A welding positioner's column carries a heavy arm on its front and houses the drive that tilts it. Design the column's front and side walls. Heights are from the foot plate's top, depths from the column's front face.

- The foot plate reaches 145 mm ahead of the front face, 425 mm behind it and 390 mm to each side.
- A turned bearing seat with a 364 mm step is welded into the front, its axis 721 mm up.
- Load at the seat: 8.6 kN down, acting 50 mm ahead of the face, with 8.1 kNm of overturning moment; 4.9 kNm about the seat's axis in an emergency stop.
- The drive inside is 348 mm across and reaches out behind. A separate plate closes the back.
- Two 12.7 mm ribs are welded inside to the front and both sides, under and over the drive. Their undersides are 500 and 908 mm up, and they reach 130 mm back across the front.
- One side takes a 220 x 260 mm socket plate, centred 175 mm back and 191 mm up, with M6 screws at ±100 and ±120 mm.
- A rear cover takes M6 screws in both sides, 302 mm back, 66, 451 and 836 mm up.
- 60 a year.

One plate folded twice makes the front and both sides, with no weld at the two front corners. It is 9.5 mm S235, laser cut with its openings and bent to a 15 mm inside radius. That gives 460 mm across, 350 mm deep and 981 mm high, and leaves 46 mm beside the drive.

At the foot the moment about the column's middle is 8.1 + 8.6 x 0.225 = 10 kNm. The side walls alone, less the socket opening, have a section modulus of about 364,000 mm³, so they see 28 MPa.

The front does not carry the seat's overturning moment alone. At the face it is 8.1 + 8.6 x 0.05 = 8.5 kNm, and the two ribs, 408 mm apart, take it to the side walls as 21 kN each. As beams 441 mm long and 120 mm deep, loaded in the middle, they see about 75 MPa.

The seat's hole is 365 mm, half a millimetre clear all round its step for welding. Its edge stays 23 mm from the start of each fold, so bending does not pull it out of round.

The socket opening is 176 x 216 mm with 15 mm corners, which leaves a 22 mm lap for the plate and its screws. All M6 threads are cut straight into the wall.

The model, in CadQuery:

```python
"""Column shell. x = 0 is its front face; z = 0 is the floor, 183.75 mm under the foot plate's top. The far wall is the one at +y."""

import cadquery as cq

T10 = 9.53
T25 = 25.4
T32 = 31.75
FACING = 0.4  # left on a mounting face or pilot until its weldment is done
AXIS_Z = 905
TUBE_H = 127
BASE_TOP = T25 + TUBE_H
PLATE_T = T32 - FACING
PLATE_TOP = BASE_TOP + PLATE_T
COLUMN_BACK, COLUMN_HALF, COLUMN_TOP, COLUMN_R = -350, 230, 1165, 15
COLUMN_IN = COLUMN_HALF - T10
SOCKET_X, SOCKET_Z, SOCKET_W, SOCKET_H, SOCKET_LAP = -175, 375, 220, 260, 22  # the socket plate on the far wall
SOCKET_SCREWS = [(a * (SOCKET_W / 2 - 10), b * (SOCKET_H / 2 - 10)) for a in (-1, 1) for b in (-1, 1)]
REAR_SCREWS = [(-302, z) for z in (250, 635, 1020)]
TILT_SEAT_STEP = 364


def block(front, half, r):
    """A block from the column's back to x = front, with its two front corners rounded."""
    return (
        cq.Workplane("XY", origin=(COLUMN_BACK, 0, PLATE_TOP))
        .box(front - COLUMN_BACK, 2 * half, COLUMN_TOP - PLATE_TOP, centered=(False, True, False))
        .edges("|Z and >X")
        .fillet(r)
    )


def along(y, x=0, z=0):
    """Sketch axes x and z, facing -y."""
    return cq.Workplane("XZ", origin=(x, y, z))


shell = block(0, COLUMN_HALF, COLUMN_R + T10).cut(block(-T10, COLUMN_IN, COLUMN_R))

tilt_seat = cq.Workplane("YZ", origin=(0, 0, AXIS_Z)).circle((TILT_SEAT_STEP + 1) / 2).extrude(-T10)
rear_screws = along(-COLUMN_HALF).pushPoints(REAR_SCREWS).circle(6 / 2).extrude(-2 * COLUMN_HALF)

w, h = SOCKET_W / 2 - SOCKET_LAP, SOCKET_H / 2 - SOCKET_LAP
socket = along(COLUMN_HALF, SOCKET_X, SOCKET_Z).rect(2 * w, 2 * h).extrude(T10).edges("|Y").fillet(15)
socket_screws = along(COLUMN_IN, SOCKET_X, SOCKET_Z).pushPoints(SOCKET_SCREWS).circle(6 / 2).extrude(-T10)

result = shell.cut(tilt_seat).cut(rear_screws).cut(socket).cut(socket_screws)
```
